Inside the hollow gate of a leash carabiner, a compression spring must push on the frame's hinge tongue, of anodised aluminium 7075, to shut the gate. Design the piece between them. Sizes in mm from the hinge rivet, z up the gate, x toward the spine. The tongue has an open notch with a floor radius of 0.6, centred at x 2.7, z 0.9. The gate's bore is 4.7 and its fork is 3.2 wide. The spring is 4.5 outside and 2.7 inside, and its lower end sits at z 6.1 when the gate is shut. It presses with 31 N, rising to 55 N as the gate swings 43°; the piece then rides 2.1 up the bore and tilts 14° in it. It must not rub on the bore. Wet, unlubricated, 20,000 openings. Quantity: 100,000 a year.

Force is small but the piece must rock, so I make it a flat strut: stainless 304 strip, 1 mm thick, stamped, then bent and coined in one die.

The blade is 2.8 mm wide, which passes the fork with 0.2 mm on each side. It bends about 31° to reach the notch from the middle of the bore, on an inside radius of 1 mm. Its tip is a half round of 0.5 mm radius, so it turns in the 0.6 mm notch, sliding about 0.5 mm each way, without an edge digging in. Over 20,000 openings that makes 20 m of steel on aluminium, wet and under 31 to 55 N, so the notch will wear. How deep is still open, and must be measured on gates cycled wet 20,000 times; each 0.1 mm costs a little over 1 N of the 31 N that holds the gate shut.

Shoulders 4 mm wide carry the spring and stay clear of the 4.7 mm bore. Above them a tail centres the piece in the spring. It tapers from 2.4 to 1.5 mm over its 2.4 mm height: at 14° of tilt its end corners lie 1.3 mm from the axis, just inside the spring's 1.35 mm. A straight tail would jam there.

The model, in CadQuery:

```python
"""Pusher."""

from math import atan2, cos, sin, tan
import cadquery as cq

SMALL_R = 0.6
SEAT_X = 2.7
SEAT_Z = 0.9
BORE_D = 4.7
PUSHER_T, PUSHER_R, BEND_Z, BEND_R = 1, 0.25, 5.4, 1
BLADE_W, SHOULDER_W, SHOULDER_FOOT, SHOULDER_TOP = 2.8, 4, 5.1, 6.1  # only the spring touches the gate's bore
TAIL_W, TAIL_END_W, TAIL_TOP = 2.4, 1.5, 8.5  # tapered, to rock inside the spring
BLADE_ANGLE = atan2(SEAT_X, BEND_Z - SEAT_Z)
BLADE_DIR = cq.Vector(sin(BLADE_ANGLE), -cos(BLADE_ANGLE))
TIP_CENTRE = cq.Vector(SEAT_X, SEAT_Z) + BLADE_DIR * (SMALL_R - PUSHER_T / 2)


def pusher_edge(foot):
    """The right edge of the flat pusher, from the blade's foot to the tail's end."""
    return [(BLADE_W / 2, foot), (BLADE_W / 2, SHOULDER_FOOT), (SHOULDER_W / 2, SHOULDER_FOOT), (SHOULDER_W / 2, SHOULDER_TOP),
            (TAIL_W / 2, SHOULDER_TOP), (TAIL_END_W / 2, TAIL_TOP)]


def pusher_side(top):
    """The pusher seen along the rivet, from its coined, half-round tip up to that height."""
    half = PUSHER_T / 2
    across = cq.Vector(cos(BLADE_ANGLE), sin(BLADE_ANGLE)) * half
    mitre = half * tan(BLADE_ANGLE / 2)
    return (
        cq.Workplane("XZ", origin=(0, BORE_D, 0))
        .polyline([TIP_CENTRE + across, (half, BEND_Z + mitre), (half, top),
                   (-half, top), (-half, BEND_Z - mitre), TIP_CENTRE - across])
        .threePointArc(TIP_CENTRE + BLADE_DIR * half, TIP_CENTRE + across)
        .close()
        .extrude(2 * BORE_D)
        .edges(cq.selectors.NearestToPointSelector((half, 0, BEND_Z + mitre)))
        .fillet(BEND_R)
        .edges(cq.selectors.NearestToPointSelector((-half, 0, BEND_Z - mitre)))
        .fillet(BEND_R + PUSHER_T)
    )


edge, side = pusher_edge(0), pusher_side(TAIL_TOP)
front = (
    cq.Workplane("YZ", origin=(-BORE_D, 0, 0))
    .polyline(edge + [(-y, z) for y, z in edge[::-1]])
    .close()
    .extrude(2 * BORE_D)
    .edges("|X")
    .fillet(PUSHER_R)
)

result = front.intersect(side)
```
